A small sprung lever stops anyone from releasing the closing spring while the breaker is already closed. The main shaft must hold that lever out of the way as long as the breaker is open. Design the piece on the shaft that does so.

Positions are from the shaft's axis, seen from the side; angles rise from the horizontal that points to the rear. The shaft is 30 mm, with an 8 mm cross hole for a 45 mm spring pin, lying at 178 degrees when open. The lever pivots 40 mm forward and 98 mm up. Its tail is 6 mm thick and 7 mm wide, reaches 75 mm from the pivot, and has its front flank 6 mm behind the pivot's centre line.

When open, hold the tail 53.5 degrees below the horizontal, pointing to the rear. Closing turns the shaft's top forward by 34.5 degrees; the tail must then be free to follow to 74.4 degrees. The lever's spring presses it on with about 2 N. Quantity: 1,500 a year.

Two newtons ask for no strength, so the shape follows from the tail's two positions and from the pin.

The tappet is a single arm with a round nose, 6 mm in radius, 42 mm from the shaft's axis. The radius equals the offset of the tail's flank, so the line from the lever's pivot to the nose's centre gives the tail's angle directly. With the arm at 88 degrees the tail is held at 53.5; after 34.5 degrees of closing it can follow to 74.4.

As it follows, the tail's tip swings in towards the shaft, behind the nose. The arm's back is hollowed there, or the tip would strike it and the lever would stop short.

Round the 30 mm bore the hub is 46 mm across, which covers the 45 mm pin. The pin crosses at right angles to the arm. A thickness of 12 mm leaves 2 mm beside its 8 mm hole.

It is laser cut from S355 plate, then bored and drilled, and zinc plated with the bore masked.

The model, in OpenSCAD:

```openscad
// Interlock tappet, about the shaft's axis, which is x. It is drawn with its arm at 0 degrees, along y to the rear; in the open breaker the arm stands at 88.
// Its back is hollow, for the tip of the lever's tail.

$fn = 192;

LINK_T = 12;
SHAFT_D = 30;
COLLAR_D = 46;
CROSS_PIN_D = 8;
TAPPET_R = 42;
TAPPET_NOSE_R = 6;

eps = 0.01;

r = COLLAR_D / 2;
tip = [TAPPET_R, 0];
lean = acos((r - TAPPET_NOSE_R) / TAPPET_R);

function polar(centre, radius, angle) = centre + radius * [cos(angle), sin(angle)];

function arc(centre, radius, from, to) =
    let (steps = ceil((to - from) * $fn / 360))
    [for (k = [0:steps]) polar(centre, radius, from + (to - from) * k / steps)];

module outline() {
    // rounds the inner corner under the nose
    offset(r = -4) offset(delta = 4)
        polygon(concat(
            arc(tip, TAPPET_NOSE_R, -115, lean),
            arc([0, 0], r, lean, 340),
            [[r + 2, 1.5]]
        ));
}

module tappet() {
    difference() {
        rotate([90, 0, 90])
            linear_extrude(height = LINK_T, center = true)
                difference() {
                    outline();
                    circle(d = SHAFT_D);
                }
        cylinder(d = CROSS_PIN_D, h = COLLAR_D + 2 * eps, center = true);
    }
}

tappet();
```
